A gearmotor of 32 mm diameter has to be fixed to the back of a small gear housing, but its four M3 threads, on a 27 mm circle, can only be reached from the gear's side; the part asked for joins the two. The housing's back is a flat square of 38 mm with M3 threads at 15.5 mm each way from the shaft, and a plastic motor cover with the same foot and holes clamps from behind; the motor's pilot, 18 mm across and 5 mm long, must reach at least 1.5 mm beyond the part into a spacer that centres it. The motor turns with up to 3.4 N m, and 200 are needed a year.

The plate is screwed to the motor first and then clamped between housing and motor cover. Its motor screws end up under the housing's flat back, so their heads must lie flush: four countersinks of 7 mm on the housing's side.

Those countersinks set the thickness. They go 1.8 mm deep, so 3 mm of aluminium leaves 1.2 mm of straight hole under each head, and still lets the 5 mm pilot reach 2 mm into the spacer. The load is small: 3.4 N m on four screws at 13.5 mm is 63 N each.

The centre hole is 18.3 mm, a loose fit, because the spacer does the centring and two locating fits would fight. The outline matches the 38 mm square, with corners of 1.5 mm radius and 3.4 mm holes for the outer screws. Laser cutting gives the outline without tooling; the screw holes are then drilled and countersunk in a jig.

The model, in build123d:

```python
"""Motor plate."""

import math
from build123d import *

BOX = 19
BARREL_HOLES = 15.5
MOTOR_PILOT_D = 18
MOTOR_CIRCLE = 27
PLATE_T = 3
MOTOR_SINK_D = 7
CLEARANCE = {2: 2.4, 2.5: 2.9, 3: 3.4, 4: 4.5, 5: 5.5, 6: 6.6}
RIGHT = (1, 0, 0)
AHEAD = (0, 1, 0)
UP = (0, 0, 1)
ON_BASE = (Align.CENTER, Align.CENTER, Align.MIN)
CUT = Mode.SUBTRACT
SIDES = (1, -1)


def aim(point, way, across=None):
    """A place at point whose z points along way."""
    return Location(Plane(point, across or (AHEAD if abs(way[0]) > 0.5 else RIGHT), way))


def polar(r, angle, centre=(0, 0)):
    return centre[0] + r * math.cos(math.radians(angle)), centre[1] + r * math.sin(math.radians(angle))


def ring_of(d, count, start=0):
    return [polar(d / 2, start + 360 * k / count) for k in range(count)]


def corners_of(width, length, centre=(0, 0)):
    return [(centre[0] + u * width / 2, centre[1] + v * length / 2) for u in SIDES for v in SIDES]


def level(points, z):
    return [(x, y, z) for x, y in points]


def plan(z, half, rear, front, radius, inset=0):
    """A level rectangle with round corners."""
    with BuildSketch(Plane((0, (rear + front) / 2, z))) as sketch:
        RectangleRounded(2 * (half - inset), front - rear - 2 * inset, radius - inset)
    return sketch.sketch


def rod(points, way, d, length, mode=Mode.ADD):
    with Locations(*[aim(point, way) for point in points]):
        Cylinder(d / 2, length, align=ON_BASE, mode=mode)


def drill(points, way, d, depth):
    rod(points, way, d, depth, CUT)


BARREL_SCREWS = corners_of(2 * BARREL_HOLES, 2 * BARREL_HOLES)
MOTOR_SCREWS = ring_of(MOTOR_CIRCLE, 4)

with BuildPart() as plate:
    extrude(plan(0, BOX, -BOX, BOX, 1.5), PLATE_T, UP)
    drill([(0, 0, 0)], UP, MOTOR_PILOT_D + 0.3, PLATE_T)
    drill(level(BARREL_SCREWS, 0), UP, CLEARANCE[3], PLATE_T)
    with Locations(*level(MOTOR_SCREWS, PLATE_T)):
        CounterSinkHole(CLEARANCE[3] / 2, MOTOR_SINK_D / 2, counter_sink_angle=90)

result = plate.part
```
